Two covered pivots of a palletizing arm run on taper roller bearings that need a fixed preload. The part wanted here presses on the outer bearing's inner ring from the end of the shaft.

- Shaft: 50 mm diameter, six M6 threads on a 32 mm circle. It ends 0.5 mm short of the ring's face, and a shim 40 × 50 mm fills the gap.
- Bearing ring: 50 mm bore, flat to about 66 mm.
- A cover closes over it and turns round the shaft. The cover's recess is 65 mm wide and leaves at least 12 mm from the bearing to its bottom.
- Nothing may touch the cover, screw heads included.
- Greased and closed in; 1,000 a year.

The ring must be pressed evenly, and the cover leaves 12 mm of depth. A plain disc does it: 60 mm across and 10 thick. It overlaps the bearing ring by 5 mm all round and stays 2.5 mm clear of the recess at the side and at least 2 mm at the bottom.

All six screws are used, spread round the circle, so the disc is drawn down flat on ring and shim and the shim alone sets the preload. Their heads sit in counterbores 6.5 mm deep, just below the surface, with 3.5 mm of steel under them.

C45 is turned from bar, then drilled. There is no centre hole, because nothing passes through. Both rims have a 0.8 mm chamfer, and blackening is enough protection inside a greased, closed pivot.

CAD program (build123d, mm):

```python
"""Clamp washer."""

import math
from collections import namedtuple
from build123d import *

STOCK = 3
DRAFT = 1.5
LEAD_IN = 1
EDGE = 0.8  # chamfer on every outer corner of a turned piece, and on the open rims of milled faces
PITCH = {3: 0.5, 4: 0.7, 5: 0.8, 6: 1, 8: 1.25, 10: 1.5, 12: 1.75, 16: 2, 20: 2.5}
TAP_DRILL = {3: 2.5, 4: 3.3, 5: 4.2, 6: 5, 8: 6.8, 10: 8.5, 12: 10.2, 16: 14, 20: 17.5}
CLEAR = {3: 3.4, 4: 4.5, 5: 5.5, 6: 6.6, 8: 9, 10: 11, 12: 13.5, 16: 17.5, 20: 22}
COUNTERBORE = {5: 10, 6: 11, 8: 14, 10: 18, 12: 20, 16: 26}
COLLAR_D = 60
DISC_PCD = 32


def ring(at, pcd, angles, first=0, z=0):
    """Places on a bolt circle: a count evenly spaced, or a list of angles."""
    angles = [360 / angles * k for k in range(angles)] if isinstance(angles, int) else angles
    return [at * Rot(0, 0, first + a) * Pos(pcd / 2, 0, z) for a in angles]


def outline(points):
    """A closed wire through corners (x, y, radius)."""
    ends = []
    for k, (x, y, r) in enumerate(points):
        here = Vector(x, y)
        a, b = ((Vector(*points[j % len(points)][:2]) - here).normalized() for j in (k - 1, k + 1))
        half = math.radians(a.get_angle(b)) / 2
        ends.append((here + a * (r / math.tan(half)), here + (a + b).normalized() * (r / math.sin(half) - r), here + b * (r / math.tan(half))))
    edges = []
    for k, (start, middle, end) in enumerate(ends):
        edges += [Edge.make_three_point_arc(start, middle, end)] if points[k][2] else []
        edges.append(Edge.make_line(end, ends[(k + 1) % len(ends)][0]))
    return Wire(edges)


def rectangle(x0, x1, y0, y1, r=0):
    return [(x0, y0, r), (x1, y0, r), (x1, y1, r), (x0, y1, r)]


def slab(points, z0, z1, parting=None, edge=(0, 0)):
    """An outline raised from z0 to z1, drafted both ways from the parting if it has one; edge: the radii below and above."""
    level = z0 if parting is None else min(max(parting, z0), z1)
    with BuildPart() as body:
        face = Pos(0, 0, level) * Face(outline(points))
        for z in (z0, z1):
            if z != level:
                extrude(face if face.normal_at().Z * (z - level) > 0 else -face, abs(z - level), taper=0 if parting is None else DRAFT)
        for end, r in zip((0, -1), edge):
            if r:
                fillet(body.faces().filter_by(Plane.XY).sort_by(Axis.Z)[end].edges(), r)
    return body.part


def revolved(points):
    """A section of (r, z) or (r, z, radius) turned about z."""
    with BuildPart() as body:
        revolve(Plane.XZ * Face(outline([(*p, 0)[:3] for p in points])), Axis.Z)
    return body.part


def tube(inner, outer, z0, z1):
    return revolved([(inner / 2, z0), (outer / 2, z0), (outer / 2, z1), (inner / 2, z1)])


Facing = namedtuple("Facing", "what places d open rise", defaults=(0, STOCK))  # round; open: what is hollow already
Flat = namedtuple("Flat", "what places length width")
Seat = namedtuple("Seat", "what places d depth open fit", defaults=(0, True))  # a bore; if it fits, H7 with a lead-in
Drilled = namedtuple("Drilled", "what places d depth through", defaults=(True,))
Sunk = namedtuple("Sunk", "what places d depth")  # counterbore or spot face
Notch = namedtuple("Notch", "what places length depth")  # a vee of 90 degrees along x; its flank is the spot face of a hole at 45 degrees
Rim = namedtuple("Rim", "what places d")  # the chamfer round a faced boss


class Tapped(namedtuple("Tapped", "what places d depth through fine spare", defaults=(False, 0, 3))):  # spare: pitches of drilled hole under the tap
    pitch = property(lambda f: f.fine or PITCH[f.d])
    core = property(lambda f: f.d - f.fine if f.fine else TAP_DRILL[f.d])


def vee(length, depth):
    with BuildPart() as room:
        add(Plane.YZ.location * slab([(-depth, 0, 0), (0, -depth, 0), (depth, 0, 0)], -length / 2, length / 2))
        with Locations((-length / 2, 0), (length / 2, 0)):
            add(revolved([(0, -depth), (depth, 0), (0, 0)]))
    return room.part


def cutter(f):
    """The room that one machined feature takes."""
    if isinstance(f, Flat):
        return slab(rectangle(-f.length / 2, f.length / 2, -f.width / 2, f.width / 2), 0, STOCK + 1)
    if isinstance(f, Notch):
        return vee(f.length, f.depth)
    r = f.d / 2
    if isinstance(f, Rim):
        return revolved([(r - 2 * EDGE, EDGE), (r + EDGE, -2 * EDGE), (r + 4 * EDGE, EDGE)])
    if isinstance(f, Facing):
        return revolved([(0, 0), (r, 0), (r, f.rise + 1), (0, f.rise + 1)])
    if isinstance(f, Seat) and f.fit:
        return revolved([(0, -f.depth), (r, -f.depth), (r, -LEAD_IN), (r + LEAD_IN, 0), (0, 0)])
    if isinstance(f, Tapped) and not f.through:
        core, floor = f.core / 2, -f.depth - f.spare * f.pitch
        return revolved([(0, floor), (core, floor), (core, -f.depth), (r, -f.depth), (r, 0), (0, 0)])
    return revolved([(0, -f.depth), (r, -f.depth), (r, 0), (0, 0)])


def machined(blank, features):
    with BuildPart() as piece:
        add(blank)
        for feature in features:
            tool = cutter(feature)
            with Locations(*feature.places):
                add(tool, mode=Mode.SUBTRACT)
    return piece.part


def sunk_screws(what, places, m, thickness, depth=None):
    """Clearance holes with counterbores for socket screws."""
    return [Drilled(what, places, CLEAR[m], thickness), Sunk(what, places, COUNTERBORE[m], depth or m + 0.5)]


Turned = namedtuple("Turned", "z0 outside inside grooves", defaults=((), ()))
WASHER_T = 10
CLAMP_WASHER = Turned(0, [(COLLAR_D, WASHER_T)])


def contour(z0, steps, way=1):
    """The points (r, z) of a stepped surface with its corners chamfered; way: 1 outside, -1 in a bore."""
    points, starts = [], [z0, *(end for _, end in steps)]
    for k, (d, end) in enumerate(steps):
        r, before, after = d / 2, *(d > 15 and (not 0 <= j < len(steps) or (d - steps[j][0]) * way > 4 * EDGE) for j in (k - 1, k + 1))
        points += [(r - way * EDGE, starts[k]), (r, starts[k] + EDGE)] if before else [(r, starts[k])]
        points += [(r, end - EDGE), (r - way * EDGE, end)] if after else [(r, end)]
    return points


def disc_holes(z):
    return Tapped("disc screws", ring(Pos(0, 0, z), DISC_PCD, 6, 30), 6, 15)


CLAMP_WASHER_CUTS = sunk_screws("washer screws", disc_holes(WASHER_T).places, 6, WASHER_T)
shape = CLAMP_WASHER
features = CLAMP_WASHER_CUTS

bore = contour(shape.z0, shape.inside or [(0, shape.outside[-1][1])], -1)
with BuildPart() as piece:
    add(revolved(contour(shape.z0, shape.outside) + bore[::-1]))
    for root, z0, z1 in shape.grooves:
        wall = next(d for d, end in shape.outside if end > z1)
        add(tube(root, wall + 2, z0, z1), mode=Mode.SUBTRACT)

result = machined(piece.part, features)
```
